This plate closes one side of a rover's chassis, locates the shells and carries two gearmotors. Datum: plate centre, y along the rover, z up; sizes in mm.

The shells' ends form an outline 249 long and 60 high with 30 radius ends; their wall is 1.4. Their M3 threads lie at y ±11 and ±78.5 (z ±26) and y ±114.7 (z ±16.4), in bosses 5.6 wide that join the wall. Two covers lie above two floor shells; each pair meets at y 0 in flanges 1.4 thick, which reach in to z ±25.5.

The gearmotors sit inside at y ±88.5, z -9.5. Each has a pilot 19 across and 4 high, a 32 case, and four M3 threads, 7 deep, on a 26 circle. The first lies on the side towards the plate's middle, 22 degrees above the horizontal through the motor's axis.

A knock puts 80 N upwards on a wheel, 49.5 outboard of the motor's mounting face. Dry rooms. We build 240 plates a year.

The knock decides the thickness: 80 x 49.5 = 3960 N mm at the motor's face. Taken by a strip only as wide as the case, with about 12 mm of metal left beside the pilot and a screw hole, it gives 124 MPa in 4 mm sheet. 5052-H32 yields near 190; 2.5 mm would reach 317.

So a laser cuts the blank from 4 mm 5052, and one milling set-up does the rest. A rim 2.5 mm thick covers the shells' ends, set 0.2 mm inside their outline. Within it a spigot 1.5 mm high fills the shells with 0.1 mm play and carries the covers; the floor shells hang on their screws. It ends short of the nose bosses; notches clear the others, and the outer ones, 5.9 mm wide, place each shell lengthwise.

The motor seats are 19.15 mm, bored in the same set-up as the screw holes. A pocket 136 x 38 mm and 2.5 deep between the motors saves about 34 g. Lead-ins of 0.5 mm help the shells and pilots in.

The model, in CadQuery:

```python
"""Side plate, drawn flat: x is the brief's y, y is the brief's z, and z points out of the rover. The shells' ends bear on z = 0, and the gearmotors on the spigot's face."""

import math
import cadquery as cq

TYRE_R = 66.5
WHEELBASE = 177
AXLE_Z = TYRE_R
BODY_Z = 76
NOSE_R = 30
NOSE_Y = 94.5
WALL = 1.4
PORT_DEPTH = 4
PORT_D = 5.6
PORTS_Y = (11, 78.5)
NOSE_PORT_ANGLE = 39
PLATE_T = 2.5
PLATE_INSET = 0.2
SPIGOT_H, SPIGOT_Y, SPIGOT_PLAY = 1.5, 111, 0.1
NOTCH_PLAY, MIDDLE_NOTCH, NOTCH_R = 0.15, 30, 3
POCKET = (136, 38, 2.5, 9)  # length, height, depth and corner
LEAD_IN, RAMP = 0.5, 30  # depth of every lead-in, and the slope of those on the side plate's rims
CLEAR = {2: 2.2, 2.5: 2.7, 3: 3.4, 4: 4.5, 5: 5.5, 6: 6.2, 8: 8.2, 12: 12.2}
PILOT_D = 19
GEAR_PCD = 26
GEAR_CLOCK = 22
BOTH = (1, -1)


def polar(r, angle):
    return r * math.cos(math.radians(angle)), r * math.sin(math.radians(angle))


def ports(level):
    """Screw ports (the threaded bosses) of a cover (level 1) or a floor shell (-1): the brief's y and z, and an angle that the plate does not use."""
    y, z = polar(NOSE_R - PORT_DEPTH, level * NOSE_PORT_ANGLE)
    return [*((flat, level * (NOSE_R - PORT_DEPTH), -90 * level) for flat in PORTS_Y), (NOSE_Y + y, z, 180 + level * NOSE_PORT_ANGLE)]


SEATS = [(s * WHEELBASE / 2, AXLE_Z - BODY_Z) for s in BOTH]
SEAT_D = PILOT_D + 0.15


def port_holes(level, side):
    return [(side * y, z) for y, z, _ in ports(level)]


def gear_holes(side):
    bolts = [polar(GEAR_PCD / 2, GEAR_CLOCK + 90 * k) for k in range(4)]
    return [(side * (WHEELBASE / 2 - y), AXLE_Z - BODY_Z + z) for y, z in bolts]


PLATE_HOLES = [p for side in BOTH for p in (*port_holes(1, side), *port_holes(-1, side), *gear_holes(side))]


SPIGOT_R = NOSE_R - WALL - SPIGOT_PLAY


def spigot_blank():
    """It fills the shells' ends, short of their nose ports."""
    return (
        cq.Sketch()
        .slot(2 * NOSE_Y, 2 * SPIGOT_R)
        .rect(2 * SPIGOT_Y, 2 * NOSE_R, mode="i")
    )


def spigot_outline():
    """Its notches take the other ports from above and below, and the outer ones place each shell along y."""
    notch = PORT_D + 2 * NOTCH_PLAY
    notch_depth = PORT_DEPTH + NOTCH_R + 1
    return (
        spigot_blank()
        .push([(x * PORTS_Y[1], y * NOSE_R) for x in BOTH for y in BOTH])
        .slot(2 * PORT_DEPTH, notch, angle=90, mode="s")
        .reset()
        .push([(0, y * NOSE_R) for y in BOTH])
        .rect(MIDDLE_NOTCH, 2 * notch_depth, mode="s")
        .reset()
        .clean()
        .vertices()
        .filter(lambda v: abs(abs(v.X) - MIDDLE_NOTCH / 2) < 0.01 and abs(abs(v.Y) - (NOSE_R - notch_depth)) < 0.01)
        .fillet(NOTCH_R)
        .reset()
        .vertices()
        .filter(lambda v: abs(abs(v.X) - SPIGOT_Y) < 0.01 or abs(v.Y) > SPIGOT_R - 0.01 and abs(v.X) < NOSE_Y - 1)
        .fillet(1)
        .reset()
    )


whole = PLATE_T + SPIGOT_H
ramp = LEAD_IN * math.tan(math.radians(RAMP))
base = cq.Workplane("XY", origin=(0, 0, -SPIGOT_H))

flange_r = NOSE_R - PLATE_INSET
flange = (
    cq.Workplane("XY")
    .slot2D(2 * (NOSE_Y + flange_r), 2 * flange_r)
    .extrude(PLATE_T)
    .faces("<Z")
    .edges()
    .chamfer(LEAD_IN, ramp)
)
spigot = (
    base.placeSketch(spigot_outline())
    .extrude(SPIGOT_H)
    .faces("<Z")
    .edges()
    .chamfer(LEAD_IN, ramp)
)
pocket = base.rect(POCKET[0], POCKET[1]).extrude(POCKET[2]).edges("|Z").fillet(POCKET[3])

result = (
    flange.union(spigot)
    .cut(pocket)
    .copyWorkplane(base)
    .pushPoints(PLATE_HOLES)
    .circle(CLEAR[3] / 2)
    .cutBlind(whole)
    .copyWorkplane(base)
    .pushPoints(SEATS)
    .circle(SEAT_D / 2)
    .cutBlind(whole)
    .copyWorkplane(base)
    .pushPoints(SEATS)
    .circle(SEAT_D / 2 + ramp)
    .cutBlind(LEAD_IN, taper=RAMP)
)
```
